- Closes a cushion seal shortly before a pneumatic piston reaches its front stop; it also traps a magnet and carries a bumper.
- Datum: the piston's 15.9 mm boss. A ring magnet, 22 mm outside and 16 mm inside, lies round the boss.
- A 7.97 mm rod stub passes through. The rod's shoulder, 15.5 mm ahead, bears on a ring up to 9.76 mm in diameter.
- Bumper: 22 x 10.5 x 1.5, elastic enough to stretch over 11.5 mm. At the end of stroke its front face is 3 mm from the datum.
- The seal fits an 11.5 mm sleeve. Its lip is then 6.7 mm from the datum, and at least 7 mm of travel must be cushioned.
- Beyond the seal: a 13.5 mm chamber to 23.5 mm.
- Clamped with 2.5 kN; return blows add up to 2.6 kN.
- 1,500 a year.

The small face at the rod's shoulder decides the material. With a 0.2 mm chamfer in the bore it bears on 19 mm². Clamping plus a full blow could reach 5,100/19.4 = 263 MPa, close to the yield of 6061-T6. 7075-T6 stands at about 500 MPa.

The sleeve is turned and reamed to 8 mm in one chucking, parted off, tumbled and anodised. A 22 mm flange, 1.5 mm thick, covers the magnet. Next to it, a groove 1.6 mm wide with a 10.5 mm root holds the bumper and leaves 1.25 mm of wall.

The 11.5 mm diameter runs to 14 mm from the datum, which gives 7.3 mm of cushioning past the lip. The last 1.5 mm tapers to 10 mm, so the nose opens the seal without cutting it.

The part in CadQuery (millimetres):

```python
"""Front cushion sleeve."""

import cadquery as cq

STUB_M = 8
SLEEVE_BREAK = 0.2
MAGNET_D = 22
SLEEVE_D, SLEEVE_L, SLEEVE_NOSE_D, SLEEVE_TAPER = 11.5, 11, 10, 1.5  # 7.3 of cushion past the seal's lip
SLEEVE_FLANGE_T = 1.5
BUMPER_BORE = 10.5
BUMPER_T = 1.5
BUMPER_GROOVE = 1.6
FRONT_SLEEVE_L = SLEEVE_FLANGE_T + BUMPER_T + SLEEVE_L + SLEEVE_TAPER


def half_section(*points):
    """The half section of a round piece, from (diameter, z) corners."""
    return cq.Workplane("XZ").polyline([(d / 2, z) for d, z in points]).close()


sleeve = half_section(
    (STUB_M, 0),
    (MAGNET_D, 0),
    (MAGNET_D, SLEEVE_FLANGE_T),
    (BUMPER_BORE, SLEEVE_FLANGE_T),
    (BUMPER_BORE, SLEEVE_FLANGE_T + BUMPER_GROOVE),
    (SLEEVE_D, SLEEVE_FLANGE_T + BUMPER_GROOVE),
    (SLEEVE_D, FRONT_SLEEVE_L - SLEEVE_TAPER),
    (SLEEVE_NOSE_D, FRONT_SLEEVE_L),
    (STUB_M + 2 * SLEEVE_BREAK, FRONT_SLEEVE_L),
    (STUB_M, FRONT_SLEEVE_L - SLEEVE_BREAK),
).revolve(360, (0, 0, 0), (0, 1, 0))

result = sleeve
```
